- Closes the electronics bay of a robot's trunk and keeps two sliding circuit cards in. The battery bay below must stay open.
- Datum: middle of the bay front to back, at the underside of the shelf between the bays.
- Two frames, outer faces 57 mm ahead and behind, with M3 nuts at ±52, 15 and 73 up.
- Battery guides need the lowest 3 mm. A deck starts 83 up and stands 4 proud of the frames.
- Cards, 1.6 thick, at 28 and 47 up; their edges end 0.5 inside the frames' face.
- The lower card loses about 5 W, with its parts underneath, and has three lamps at 26 up, at 0 and ±12.
- Computer sockets, 60 to 76 up and within ±26, must be reachable.
- Five robots a year.

Three jobs meet in one flat cover: it stops the cards, lets air through and gives access. I print it in ABS with the outer face on the bed.

The plate is 4 mm thick, flush with the deck. It starts 3.5 mm above the datum, clear of the battery guides. Between the frames it is hollowed to a 1.2 mm skin, except for two bands at the cards' heights. These stay full thickness and stand 0.5 mm from the card edges, so neither card can slide out of its plug.

Nine slots above the power card and nine below it, each 4 mm wide, let its 5 W out on both sides. A 56 x 20 mm window opens on the computer's sockets, and three 3 mm holes show the lamps.

Four M3 screws sit in 2 mm counterbores, on 2 mm of plastic. That is enough for a cover that carries no structural load. The counterbores open onto the bed, so the 1.35 mm ring under each head is printed on a little support, which is picked out afterwards.

CAD program (build123d, mm):

```python
"""Right side plate. Locks both cards in, and leaves the battery bay open. Air passes over and under the power board, and a window opens on the computer's sockets.

Drawn in its place on the robot: -x is outward, -y ahead and z up. The brief's datum lies at y = 13, z = 124, and the plate bears on the frames at x = -80."""

from collections import namedtuple
from build123d import *

X, Y, Z = Vector(1, 0, 0), Vector(0, 1, 0), Vector(0, 0, 1)
SIDES = {"right": -1, "left": 1}
Thread = namedtuple("Thread", "pitch clear head socket flats nut")
THREADS = {2: Thread(0.4, 2.4, 3.8, 1.5, 4, 1.6), 2.5: Thread(0.45, 2.8, 4.5, 2, 5, 2), 3: Thread(0.5, 3.4, 5.5, 2.5, 5.5, 2.4)}  # ISO 4762, ISO 4032
PLAY = 0.3  # a side, round a screw's head
COMPUTER_AT = (-2, 13)
STANDOFF = 6
TRUNK_X = 84
CAGE_X = 80
FRONT, REAR = (-44, -36), (62, 70)  # y of the two frames
BAY_Y = (FRONT[1], REAR[0])
FRAME_Y = (FRONT[0] + 5, REAR[1] - 5)  # of the screws in their edges
SHELF = (124, 130)
LOWER_DECK = (207, 213)
BOARD_T = 1.6
POWER_Z = 152
CONTROL_Z = 171
MIDDLE_Y = sum(BAY_Y) / 2
POWER_LAMPS = (-12, 0, 12)
GROOVE_DEEP = 3
COMPUTER_Z = LOWER_DECK[0] - STANDOFF - BOARD_T
Bolts = namedtuple("Bolts", "d length seats way nut entry sunk")


def grid(xs, ys, zs):
    return [(x, y, z) for x in xs for y in ys for z in zs]


def pair(half, middle=0):
    return (middle - half, middle + half)


INWARD = {FRAME_Y[0]: Y, FRAME_Y[1]: -Y}
SIDE_BOLTS = {side: [Bolts(3, 12, grid([s * (TRUNK_X - 2)], [y], zs), s * X, 6, INWARD[y], 2) for y in FRAME_Y]
              for side, s, zs in (("right", -1, (139, 197)), ("left", 1, (76, 197)))}


def rect(us, vs, radius=0):
    with BuildSketch() as sketch:
        with Locations((sum(us) / 2, sum(vs) / 2)):
            Rectangle(abs(us[1] - us[0]), abs(vs[1] - vs[0]))
        if radius:
            fillet(sketch.vertices(), radius)
    return sketch.sketch


def discs(d, points=((0, 0),)):
    with BuildSketch() as sketch:
        with Locations(*points):
            Circle(d / 2)
    return sketch.sketch


def pad(axis, span, sketch, mode=Mode.ADD):
    """Extrudes a sketch over a span of an axis. The sketch lies in (y, z) for X, (x, z) for Y and (x, y) for Z."""
    low, high = sorted(span)
    plane = Plane.YZ.offset(low) if axis == X else Plane.XZ.offset(-high) if axis == Y else Plane.XY.offset(low)
    extrude(plane * sketch, amount=high - low, dir=plane.z_dir, mode=mode)


def pocket(axis, span, sketch):
    pad(axis, span, sketch, Mode.SUBTRACT)


def signed(s, span):
    return tuple(s * v for v in span)


def wider(span, by):
    return (min(span) - by, max(span) + by)


def seat_plane(bolts, seat):
    return Plane(seat, x_dir=bolts.entry, z_dir=bolts.way) if abs(bolts.entry.dot(bolts.way)) < 0.5 else \
        Plane(seat, x_dir=Z if abs(bolts.way.Z) < 0.5 else Y, z_dir=bolts.way)


def bolt_holes(*tables, nuts=True):
    """Clearance holes and counterbores and, with nuts, the pockets or slots that trap them."""
    down, up = (Align.CENTER, Align.CENTER, Align.MAX), (Align.CENTER, Align.CENTER, Align.MIN)
    for bolts in tables:
        thread, planes = THREADS[bolts.d], [seat_plane(bolts, seat) for seat in bolts.seats]
        with Locations(*planes):
            Cylinder(thread.clear / 2, bolts.length + 1.5, align=down, mode=Mode.SUBTRACT)
            if bolts.sunk:
                Cylinder(thread.head / 2 + PLAY, bolts.sunk + 0.5, align=up, mode=Mode.SUBTRACT)
        if nuts:
            from_side, flats = abs(bolts.entry.dot(bolts.way)) < 0.5, thread.flats + 0.2
            with BuildSketch() as trap:
                RegularPolygon(flats / 2, 6, major_radius=False)
                if from_side:
                    Rectangle(8, flats, align=(Align.MIN, Align.CENTER))
            extrude([plane.offset(-bolts.nut) * trap.sketch.face() for plane in planes], amount=thread.nut + 0.3 if from_side else 8, dir=-bolts.way, mode=Mode.SUBTRACT)


def side_plate(side, bottom, hollows, vents):
    s = SIDES[side]
    pad(X, signed(s, (CAGE_X, TRUNK_X)), rect((FRONT[0] + 0.2, REAR[1] - 0.2), (bottom, LOWER_DECK[0] - 0.2), 1))
    for zs in hollows:
        pocket(X, signed(s, (CAGE_X, TRUNK_X - 1.2)), rect(wider(BAY_Y, -2), zs, 3))
    for y in range(-27, 54, 10):
        for zs in vents:
            pocket(X, signed(s, (CAGE_X, TRUNK_X)), rect(pair(2, y), zs, 1.9))
    bolt_holes(*SIDE_BOLTS[side], nuts=False)


bottom, vents = SHELF[0] + GROOVE_DEEP + 0.5, [(SHELF[1] + 3, POWER_Z - 7), (POWER_Z + 6, CONTROL_Z - 4)]
with BuildPart() as plate:
    side_plate("right", bottom, [(bottom + 2.5, POWER_Z - 5), (POWER_Z + 4, CONTROL_Z - 2), (CONTROL_Z + 4, LOWER_DECK[0] - 2.5)], vents)
    pocket(X, (-TRUNK_X, -CAGE_X), rect(pair(28, COMPUTER_AT[1]), (COMPUTER_Z - 18, COMPUTER_Z + 2), 3))
    pocket(X, (-TRUNK_X, -CAGE_X), discs(3, [(MIDDLE_Y + y, POWER_Z - 2) for y in POWER_LAMPS]))  # for the power board's lamps

result = plate.part
```
